- Landing foot and crash bumper for the tip of a quadcopter's arm; the aircraft flies at 205 g.
- Datum: the motor's axis and the arm's underside, x outward.
- The arm is a 2.5 mm metal plate, 7 mm above the floor. Its outline narrows from 6.9 mm a side at x = 3.8 to 1.4 mm a side at x = 10.8, where it ends.
- Four M2 motor screws come up from below at (±3.18, ±3.18). Shoulders 2.8 mm across hold their 4 mm heads 1.5 mm below the arm; the heads are 1.3 mm high.
- On top of the arm sits a motor base 13.4 mm across. A bell 18.6 mm across spins from 2.9 mm above the arm.
- Must take a 1.5 m drop onto gravel, tip first: 3 J.
- Make 8,000 a year.

A tip-first drop has to land on something soft, so the foot is moulded TPU and wraps the end of the arm. Its toe reaches x = 13.4 mm, 2.6 mm beyond the metal, and folds over the top.

That lip rises 2 mm above the arm, 0.9 mm below the spinning bell, and starts at x = 7.4, 0.7 mm clear of the motor base. The pocket's roof rises 3° toward its mouth so that the mould's slide draws out.

The screw shoulders hold the heads 1.5 mm below the arm. I make the web there 1.7 mm, so it is squeezed by 0.2 mm and stays put, while the motor's clamp goes metal to metal. The outer two heads sit in deep 4.2 mm wells; the inner two stand 0.6 mm proud, still 4.2 mm above the floor.

Below, the body tapers to a small skid under the motor's axis, with a 1 mm blend at the floor.

CAD program (CadQuery, mm):

```python
"""Foot. Skid and bumper for an arm's tip. Here z = 0 is the floor, and the arm's underside is at z = 7."""

import math
import cadquery as cq

MOTOR_SHOULDER = (2.8, 1.5)  # the motor screws seat on the arm with a shoulder, so no clamp passes through the soft foot
GRIP, DRAFT = 0.1, 1  # the web under the arm is so much thicker on each face than the gap it fills; draft in degrees
FOOT_H = 7
PLATE_T = 2.5
DECK = FOOT_H + PLATE_T
PAD = [(-3.8, 6.9, 3), (0, 5.2, 3), (3.8, 6.9, 3), (10.8, 1.4, 2)]  # outward, across, radius
MOTOR_PCD = 9
SOLE_T, SOLE_LOBE_R, SOLE_WEB, HEAD_HOLE, FOOT_BLEND = 2.2, 3.7, MOTOR_SHOULDER[1] + 2 * GRIP, 4.2, 1
SKID = [(-2.2, 0.9, 1), (-0.8, 2.3, 1.5), (1.2, 2.2, 1.5), (2.6, 0.9, 1)]  # half outlines: on the floor, at the sole, on top of the toe
KEEL = [(-3.4, 1.3, 1), (-0.6, 5.6, 2), (9, 5.6, 3), (13.4, 1.8, 2.2)]
CROWN = [(-3.4, 1.3, 1), (-0.6, 4.6, 2), (8.4, 4.6, 3), (12.4, 1.4, 1.8)]
KEEL_Z, TOE_BACK, TOE_WALL, TOE_TOP = 4.4, 7.4, DECK + 0.7, DECK + 2
BELL_D = 18.6


def rounded(corners, z):
    """A closed outline at height z through the corners (x, y, radius)."""
    outline = cq.Workplane("XY", origin=(0, 0, z))
    points = [cq.Vector(x, y) for x, y, _ in corners]
    for k, (_, _, r) in enumerate(corners):
        p = points[k]
        back = (points[k - 1] - p).normalized()
        ahead = (points[(k + 1) % len(points)] - p).normalized()
        half_angle = back.getAngle(ahead) / 2
        reach = r / math.tan(half_angle)
        start, end = p + back * reach, p + ahead * reach
        outline = outline.lineTo(start.x, start.y) if k else outline.moveTo(start.x, start.y)
        if r:
            mid = p + (back + ahead).normalized() * (r / math.sin(half_angle) - r)
            outline = outline.threePointArc((mid.x, mid.y), (end.x, end.y))
    return outline.close()


def flipped(corners, x=1, y=1):
    """The mirror image of a run of corners, in reverse order."""
    return [(x * a, y * b, r) for a, b, r in reversed(corners)]


def turned(x, y, angle, origin=(0, 0)):
    c, s = math.cos(math.radians(angle)), math.sin(math.radians(angle))
    return origin[0] + x * c - y * s, origin[1] + x * s + y * c


MOTOR_HOLES = [turned(MOTOR_PCD / 2, 0, 45 + 90 * k) for k in range(4)]

drafted = [(0.99 * u, 0.99 * v, r) for u, v, r in KEEL]
tip = [(*PAD[2][:2], 0), PAD[3]]

sections = [
    rounded(half + flipped(half, y=-1), z).val()
    for z, half in ((0, SKID), (KEEL_Z, drafted), (FOOT_H, KEEL), (TOE_WALL, drafted), (TOE_TOP, CROWN))
]
foot = cq.Workplane(obj=cq.Solid.makeLoft(sections, True))
foot = foot.faces("<Z").edges().fillet(FOOT_BLEND)
foot = foot.cut(
    cq.Workplane("XY", origin=(TOE_BACK - BELL_D / 2, 0, FOOT_H))
    .rect(BELL_D, BELL_D)
    .extrude(TOE_TOP)
)

lobes = cq.Workplane("XY")
for x, y in MOTOR_HOLES:
    lobes = lobes.union(
        cq.Workplane("XY", origin=(x, y, FOOT_H - SOLE_T)).circle(SOLE_LOBE_R).extrude(SOLE_T)
    )
lobes = lobes.faces("<Z").edges().fillet(FOOT_BLEND)
foot = foot.union(lobes)

# pocket for the arm's tip; its roof rises toward the mouth
roof = (
    cq.Workplane("XZ")
    .polyline([
        (0, FOOT_H),
        (PAD[3][0], FOOT_H),
        (PAD[3][0], DECK),
        (0, DECK + PAD[3][0] * math.tan(math.radians(3 * DRAFT))),
    ])
    .close()
    .extrude(BELL_D / 2, both=True)
)
pocket = rounded(tip + flipped(tip, y=-1), FOOT_H).extrude(2 * PLATE_T).intersect(roof)
foot = foot.cut(pocket)

foot = foot.cut(cq.Workplane("XY").pushPoints(MOTOR_HOLES).circle(MOTOR_SHOULDER[0] / 2).extrude(FOOT_H))
foot = foot.cut(cq.Workplane("XY").pushPoints(MOTOR_HOLES).circle(HEAD_HOLE / 2).extrude(FOOT_H - SOLE_WEB))

result = foot
```
